- Closes the outlet of a 5.8 mm signal cable on top of a motor's encoder cap. 12,000 a year.
- Datum: the flat platform, midway between two M2.5 screws at y = ±7.5; x toward the cable, z up.
- Seal on the platform: rubber, 1.3 mm thick, to be squeezed to 1 mm. It is cut away to 4.6 mm diameter round the screws.
- The seal's bush, 3.9 mm in outside radius, surrounds the cable, centred at z = 4.6, from x = 7.3 to 11.7. It must be pressed by 0.15 mm. Rubber ears behind the front wall end at x = 9.2.
- A ferrule on the cable, x = 4.8 to 7.3, has ears 9.1 mm wide. It must not pass out, in or round when the cable is pulled with 30 N.
- Cores drop through a 10 x 5 mm well centred on the datum.
- Screw washers: 5 mm.
- Room: 23 mm wide, 15 mm high.

The cover is a small shell with a shaped inside, so it is moulded, in glass-filled PBT.

Round stops of 4.4 mm under the screws stand on the platform and set the seal's 1 mm. The front wall, 2 mm thick, has an arched notch of 3.75 mm radius, which presses the bush by the 0.15 mm asked.

The hollow has two widths. Round the ferrule it is 9.8 mm, so the 9.1 mm ears go in but can't turn right round. Toward the back it narrows to 6 mm, which stops a push, and the 7.5 mm notch stops a pull. The narrow part also leaves at least 1.3 mm of wall beside the screw heads.

The screws sit on ledges 4.4 mm up, in round scallops that clear their washers. The cover is 9.9 mm high and 20.6 mm wide, with a 1.5 mm roof and 1° of draft.

The model, in FreeCAD:

```python
"""Encoder cover."""

import math

import FreeCAD as App
import Part
from FreeCAD import Vector

PLATE = 60
DRAFT = 1
ENCODER_COVER = dict(
    outline=[(-7.5, 7.3), (-3, 10.3), (3.5, 10.3), (7.5, 8), (11.3, 5.4)], high=9.9,
    ledge=4.4, ledge_from=-8, side=8.2, screw=7.5, scallop=3.2, cable=5.8, cable_high=4.6,
    room=[(-5.7, 3), (3.9, 3), (3.9, 4.9), (9.3, 4.9)], roof=1.5)
COVER_HOLE = 2.9
COVER_STOP_D = 4.4
COVER_EDGE_R = 0.5
SEAL_ROOM = 1
BUSH_WALL = 1
BUSH_LONG = 4
BUSH_SQUEEZE = 0.15
SHARP = 0.001  # radius at the foot of an inner corner, which widens with the draft
UP = Vector(0, 0, 1)


def both_sides(half):
    """An outline that is symmetric about x, counterclockwise, from its upper half listed along +x."""
    return [(x, -y) for x, y in half if y] + half[::-1]


def cover_screws(cover):
    return [(0, side * cover["screw"]) for side in (-1, 1)]


def cover_front(cover):
    return cover["outline"][-1][0]


def section(points, radii, inset, z):
    """A counterclockwise outline moved inward, with a radius (or 0) at each corner before the move."""
    corners = [Vector(x, y, z) for x, y in points]
    spans = []
    for i, point in enumerate(corners):
        u = (point - corners[i - 1]).normalize()
        v = (corners[(i + 1) % len(corners)] - point).normalize()
        n1, n2 = UP.cross(u), UP.cross(v)
        corner = point + (n1 + n2) * (inset / (1 + n1.dot(n2)))
        if not radii[i]:
            spans.append((corner, None, corner))
            continue
        turn = 1 if u.cross(v).z > 0 else -1
        radius = radii[i] - turn * inset
        reach = radius * math.tan(u.getAngle(v) / 2)
        start, end = corner - u * reach, corner + v * reach
        center = start + n1 * (turn * radius)
        middle = center + (corner - center).normalize() * radius
        spans.append((start, middle, end))
    edges = []
    for i, (start, middle, end) in enumerate(spans):
        if middle is not None:
            edges.append(Part.Arc(start, middle, end).toShape())
        edges.append(Part.LineSegment(end, spans[(i + 1) % len(spans)][0]).toShape())
    return Part.Wire(edges)


def drafted(points, radii, top):
    """A solid from the seal's room up to top, with walls that lean inward."""
    inset = (top - SEAL_ROOM) * math.tan(math.radians(DRAFT))
    return Part.makeLoft([section(points, radii, 0, SEAL_ROOM), section(points, radii, inset, top)], True, True)


def arch(cover, radius, x):
    """The section of a cable bush, in the plane across the cable."""
    foot = radius + 0.1
    right = Vector(x, radius, cover["cable_high"])
    left = Vector(x, -radius, cover["cable_high"])
    top = Part.Arc(right, Vector(x, 0, cover["cable_high"] + radius), left).toShape()
    sides = Part.makePolygon([left, Vector(x, -foot, 0), Vector(x, foot, 0), right])
    return Part.Face(Part.Wire([top] + sides.Edges))


def cover_room(cover):
    """The hollow of a cover, and the notch in its front wall that squeezes the bush."""
    radii = [1, SHARP, 0, 0, 0, 0, SHARP, 1]
    room = drafted(both_sides(cover["room"]), radii, cover["high"] - cover["roof"])
    notch = arch(cover, cover["cable"] / 2 + BUSH_WALL - BUSH_SQUEEZE, cover_front(cover) - BUSH_LONG)
    return room.fuse(notch.extrude(Vector(2 * BUSH_LONG, 0, 0)))


cover = ENCODER_COVER

outline = both_sides(cover["outline"])
shell = drafted(outline, [0] * len(outline), cover["high"])
shell = shell.makeFillet(1, [e for e in shell.Edges if e.BoundBox.ZLength > 1])

# ledges for the two screws
ledge_top = cover["ledge"] + cover["high"]
lean = cover["high"] * math.tan(math.radians(DRAFT))
for side in (-1, 1):
    profile = Part.makePolygon([
        Vector(cover["ledge_from"], side * y, z) for y, z in (
            (cover["side"], cover["ledge"]),
            (cover["side"] + PLATE, cover["ledge"]),
            (cover["side"] + PLATE, ledge_top),
            (cover["side"] - lean, ledge_top),
            (cover["side"], cover["ledge"]))])
    shell = shell.cut(Part.Face(profile).extrude(Vector(PLATE, 0, 0)))
for x, y in cover_screws(cover):
    shell = shell.cut(Part.makeCone(
        cover["scallop"] - 0.2, cover["scallop"] + 0.05, cover["high"], Vector(x, y, cover["ledge"])))
shell = shell.removeSplitter()

roof_edges = [e for e in shell.Edges if abs(e.CenterOfMass.z - cover["high"]) < 1e-4]
shell = shell.makeFillet(COVER_EDGE_R, roof_edges)

for x, y in cover_screws(cover):
    # stops that limit the seal's squeeze
    shell = shell.fuse(Part.makeCylinder(COVER_STOP_D / 2, SEAL_ROOM, Vector(x, y, 0)))
for x, y in cover_screws(cover):
    shell = shell.cut(Part.makeCone(COVER_HOLE / 2, COVER_HOLE / 2 + 0.05, cover["ledge"], Vector(x, y, 0)))
shell = shell.cut(cover_room(cover))

result = shell.removeSplitter()
Part.show(result)
```
